Pulling on the lead of a muscle sensor must not load its solder joints. This small piece holds the lead on the sensor pod's tail.
- Datum: centre of the sensor board's outer face, z toward the skin, x toward the lead; mm.
- Tail: flat face at z −3.1, 14 wide, ending at x 22 with 3 mm corners. The pod's body ends at x 11.4, and so does the foam cushion on it, from z 0 to 3.
- Lead: 2 dia with a soft jacket, axis on that face, y 0. The tail has half of a 1.8 mm bore for it.
- Screws: two 1.7 x 4.5 tapping screws from the tail's side at x 18.8, y ±4; they stand 3.3 above the face.
- Wires fan out to the board within y ±3 up to x 16, and need 1.8 of height there.
- The wearer's skin lies at z 3 and must not be touched by edges.
- 50 a year.

The clamp is a block on the tail's face, from x 11.6 to 22, which leaves 0.2 mm to the pod's body. It carries the other half of the 1.8 mm bore. Closed on the 2 mm jacket, the bore squeezes it by 0.2 mm, and the mouth widens by 0.6 mm in radius so that the lead isn't bent over an edge.

Height is set from both sides. The screws need 3.3 mm of thread and some depth beyond their tips, while the skin lies 6.1 mm above the face. At 4.8 mm the block closes over the blind holes and stays 1.3 mm below the skin. Its top rim is rounded by 1 mm, except beside the foam, in case the arm presses on it.

A tunnel 6 mm wide and 1.8 mm high lets the wires through to the board.

ABS is filament-printed on the clamping face in 0.1 mm layers, for a clean half bore.

The part in FreeCAD (millimetres):

```python
"""Sensor clamp."""

import FreeCAD as App
import Part
from FreeCAD import Vector

PLAY = 0.3  # from the level of the board's underside up to the tunnel's roof
RUN = 0.2  # gap to the pod's body
LEAD_IN = 0.3
PILOT = 0.8  # of a tapping screw's diameter
BOARD_T = 1.6
SENSOR_HALF = (10, 7)
HOLDER_WALL = 1.4
LEAD_D = 2
LEAD_SQUEEZE = 0.2
LEAD_Z = -3.1
POD_TAIL, POD_HALF, PLUG_ROOM, CLAMP_TOP, CLAMP_GRIP = 22, 7, (0, 16, -3, 3), 1.7, 1.2
CLAMP_FRONT = SENSOR_HALF[0] + HOLDER_WALL + RUN
CLAMP_SCREWS = [Vector(POD_TAIL - 3.2, y, LEAD_Z) for y in (-4, 4)]


def box(x0, x1, y0, y1, z0, z1):
    return Part.makeBox(x1 - x0, y1 - y0, z1 - z0, Vector(x0, y0, z0))


def bore(solid, mouth, way, r, depth, flare, flare_depth):
    """Cuts a flat-ended hole that is wider by flare at its mouth."""
    solid = solid.cut(Part.makeCylinder(r, depth, mouth, way))
    return solid.cut(Part.makeCone(r + flare, r, flare_depth, mouth, way))


def pilots(solid, places, d, grip, length):
    """Pilot holes for tapping screws that first pass through grip."""
    r = round(PILOT * d, 1) / 2
    for place in places:
        solid = bore(solid, place, Vector(0, 0, 1), r, length + 0.8 - grip, LEAD_IN, LEAD_IN)
    return solid


def lead_grip(solid):
    """The bore between holder and clamp, narrower than the lead's jacket and flared at its mouth."""
    r = (LEAD_D - LEAD_SQUEEZE) / 2
    return bore(solid, Vector(POD_TAIL, 0, LEAD_Z), Vector(-1, 0, 0), r, 8, 0.6, 0.9)


part = box(CLAMP_FRONT, POD_TAIL, -POD_HALF, POD_HALF, LEAD_Z, CLAMP_TOP)

# upright corners at the tail
corners = [
    e for e in part.Edges
    if abs(e.CenterOfMass.x - POD_TAIL) < 0.01 and abs(abs(e.CenterOfMass.y) - POD_HALF) < 0.01
]
part = part.makeFillet(3, corners)

# rim of the top, except at the front
rim = [
    e for e in part.Edges
    if e.CenterOfMass.z > CLAMP_TOP - 0.01 and e.CenterOfMass.x > CLAMP_FRONT + 0.01
]
part = part.makeFillet(1, rim)

part = part.cut(box(*PLUG_ROOM, LEAD_Z, PLAY - BOARD_T))
part = lead_grip(part)
part = pilots(part, CLAMP_SCREWS, 1.7, CLAMP_GRIP, 4.5)

result = part.removeSplitter()
Part.show(result)
```
